At each end of the turtle's two axles a crank drives a leg. Design that crank; we need 800,000 a year.

From the beam's outer face, the axle's end is a hexagon 3.4 mm across flats, one corner cut back 0.4, reaching out to 4.1 mm. The axle floats 0.3 mm each way along its length, and the beam must not be rubbed. The leg's pin stands 5.5 mm from the axle, in line with the cut corner. It comes through from the beam's side, has a 4.0 mm head 1.5 thick, and a 3.0 mm shank with ribs to 3.3 under the head. The leg's boss runs 5.3 mm from the beam.

Other models put 3.1 mm pins at the other quarter turns, at the same radius. Up to 12 mN m comes through the axle. The floor is 10 mm below it while the robot stands level, but only 8 mm below the front axle as the robot rocks forward in its walk. A 4.6 mm spacer sits 15.5 mm above. Children push the crank on by hand, and it must stay on.

I make it a round disc, since pins are wanted at all four quarters. At 18 mm across it leaves 1.9 mm of rim outside the 3.2 mm holes and clears the floor by 1 mm while the robot stands level. As it rocks forward, the disc's 9 mm radius is 1 mm too much, so the two front discs touch the floor in every turn. A disc small enough to stay clear would leave under 0.4 mm outside the pin's head room; they turn the way the robot walks, so I accept the touch. ABS is strong enough: 12 mN m at 5.5 mm is only 2.2 N on the pin.

The disc is 4.6 mm thick and starts 0.5 mm off the beam, which leaves 0.2 mm to the leg's boss. The axle's float takes up 0.3 mm of the gap to the beam, so 0.2 mm always stays open. Outward, the same float closes the 0.2 mm to the boss and can push the leg 0.1 mm out; the boss keeps the rest of the leg off the disc, so I accept that. A disc of 4.8 mm, as thick as the beams and legs, would start only 0.3 mm off and could rub the beam. Its hexagon socket is 3.6 mm deep, so its floor stops on the axle's end, and 3.5 mm across flats, so the flats drive it, while crush ribs on three of them hold it on. One filled corner fixes its position on the axle.

Only the hole in line with that corner has a counterbore, 4.2 mm wide and 1.6 deep. The pin's head sinks flush there and fits no other hole. A child can still push the shank into a wrong one, but the head then stands 1.5 mm proud. It stops the disc short of its place or, if it hangs below the beam as the disc goes on, strikes the beam's lower edge as the crank turns; either shows the mistake.

Four blind holes in the back, between the pin holes, keep the plastic from sinking. The mould simply opens and shuts.

CAD program (build123d, mm):

```python
"""Crank disc. z = 0 is its back, 0.5 mm off the beam's outer face; z points outward, and the leg's pin lies on +x."""

from math import cos, pi, radians, tan
from build123d import *

HOLE = 3.2                  # the kit's standard hole
PLAY = 0.2                  # running fits
SLIP = 0.1                  # the socket's flats over the axle's
RIB_GRIP = 0.1              # push fits: the peg is clear of its hole, and only knife-edged ribs stand into it
RIB_LAND = 0.1
RIB_HEIGHT = 0.15
RIB_RAMP = 0.4
THREE_RIBS = (90, 210, 330)
LEAD = 0.3                  # lead-in chamfer
DRAFT = 1.0
THICK = 4.6                 # 0.2 less than beams, arches and legs, so that the axle's float can't bring the disc onto the beam
SEAT = 2.9                  # length of the socket's crush ribs
BARB_ROOM = 4.0             # counterbore for a barb or a pin's head
KEY = 0.4                   # off one corner of an axle's hexagons: gear and discs go on in one position only
CRANK_R = 5.5
POCKET_DEPTH = 3.4
AXLE_END_AF = 3.4
AXLE_END = 3.6              # how far the axle's end reaches into the disc
DISC_D, DISC_EDGE, DISC_EYE, DISC_CORE_R, DISC_CORE_D = 18.0, 0.9, 1.8, 6.0, 2.8
CRANK_HEAD_ROOM = 1.6


def outline(*points):
    """A closed polygon, whichever way round its corners are given."""
    area = sum(a[0] * b[1] - b[0] * a[1] for a, b in zip(points, points[1:] + points[:1]))
    with BuildSketch(mode=Mode.PRIVATE) as shape:
        Polygon(*(points if area > 0 else points[::-1]), align=None)
    return shape.sketch


def span(x0, x1, y0, y1):
    """A rectangle between two corners."""
    return outline((x0, y0), (x1, y0), (x1, y1), (x0, y1))


def turned(*points):
    """A body of revolution about z, from its (radius, z) corners."""
    with BuildPart(mode=Mode.PRIVATE) as body:
        with BuildSketch(Plane.XZ):
            add(outline(*points))
        revolve(axis=Axis.Z)
    return body.part


def bore(d, z0, z1, low=0.0, high=0.0):
    """What a hole takes away, with a lead-in at its low or its high mouth."""
    r = d / 2
    return turned((0, z0), *(((r + low, z0), (r, z0 + low)) if low else ((r, z0),)), *(((r, z1 - high), (r + high, z1)) if high else ((r, z1),)), (0, z1))


def hexagon(across_flats, key=0.0):
    """A hexagon with a corner on +x, of which key is cut off."""
    corner = across_flats / 2 / cos(pi / 6)
    with BuildSketch(mode=Mode.PRIVATE) as shape:
        RegularPolygon(across_flats / 2, 6, major_radius=False)
        if key:
            add(span(corner - key, corner + 1, -corner, corner), mode=Mode.SUBTRACT)
    return shape.sketch


def hexagon_socket(across_flats, z0, z1, key=0.0, lead=LEAD):
    """What a hexagon socket takes away, with a lead-in at its mouth z0."""
    way = 1 if z1 > z0 else -1
    with BuildPart(mode=Mode.PRIVATE) as socket:
        with BuildSketch(Plane.XY.offset(z0 + way * lead)):
            add(hexagon(across_flats, key))
        extrude(amount=z1 - z0 - way * lead)
        for z, grow in ((z0, 2 * lead), (z0 + way * lead, 0)):
            with BuildSketch(Plane.XY.offset(z)):
                add(hexagon(across_flats + grow, key))
        loft()
    return socket.part


def crush_ribs(r, start, end, angles=THREE_RIBS, way=1, height=RIB_HEIGHT, ramp=RIB_RAMP, taper=0.0):
    """Knife-edged ribs with their lands at radius r, on a peg (way 1) or a socket's wall (-1). They rise in a ramp from start, the end that enters first."""
    apex, foot, full = r + way * RIB_LAND / 2, r - way * (height + PLAY), start + (ramp if end > start else -ramp)
    spread = way * abs(end - start) * tan(radians(taper)) / cos(pi / 4)        # draft on the flanks of long ribs
    with BuildPart(mode=Mode.PRIVATE) as ribs:
        for angle in angles:
            for z, tip in ((start, apex), (end, apex + spread)):
                with BuildSketch(Plane.XY.offset(z)):
                    add(outline((tip, 0), (foot, tip - foot), (foot, foot - tip)), rotation=angle)
            loft(ruled=True)
        add(turned((0, start), (r - way * (height + SLIP / 2), start), (r, full), (r, end), (0, end)), mode=Mode.INTERSECT if way > 0 else Mode.SUBTRACT)
    return ribs.part


with BuildPart() as disc:
    with BuildSketch():
        Circle(DISC_D / 2)
    extrude(amount=THICK, taper=DRAFT)
    fillet(disc.edges().group_by(Axis.Z)[-1], DISC_EDGE)
    with Locations((CRANK_R, 0)):       # only the hole in line with the key has room for the crank pin's head
        add([bore(BARB_ROOM + PLAY, 0, CRANK_HEAD_ROOM), bore(HOLE, CRANK_HEAD_ROOM, THICK, LEAD / 2, LEAD)], mode=Mode.SUBTRACT)
    with Locations(*PolarLocations(CRANK_R, 4).locations[1:]):
        add(bore(HOLE, 0, THICK, LEAD, LEAD), mode=Mode.SUBTRACT)
    with BuildSketch():         # cored from behind
        with PolarLocations(DISC_CORE_R, 4, start_angle=45):
            Circle(DISC_CORE_D / 2)
    extrude(amount=POCKET_DEPTH, taper=DRAFT, mode=Mode.SUBTRACT)
    # the axle's flats drive it, and a crush rib on every second one keeps it on
    add(hexagon_socket(AXLE_END_AF + SLIP, 0, AXLE_END, KEY), mode=Mode.SUBTRACT)
    add(crush_ribs((AXLE_END_AF - RIB_GRIP) / 2, AXLE_END - SEAT, AXLE_END, way=-1, height=(SLIP + RIB_GRIP) / 2))
    add(bore(DISC_EYE, 0, THICK, high=LEAD), mode=Mode.SUBTRACT)

result = disc.part
```
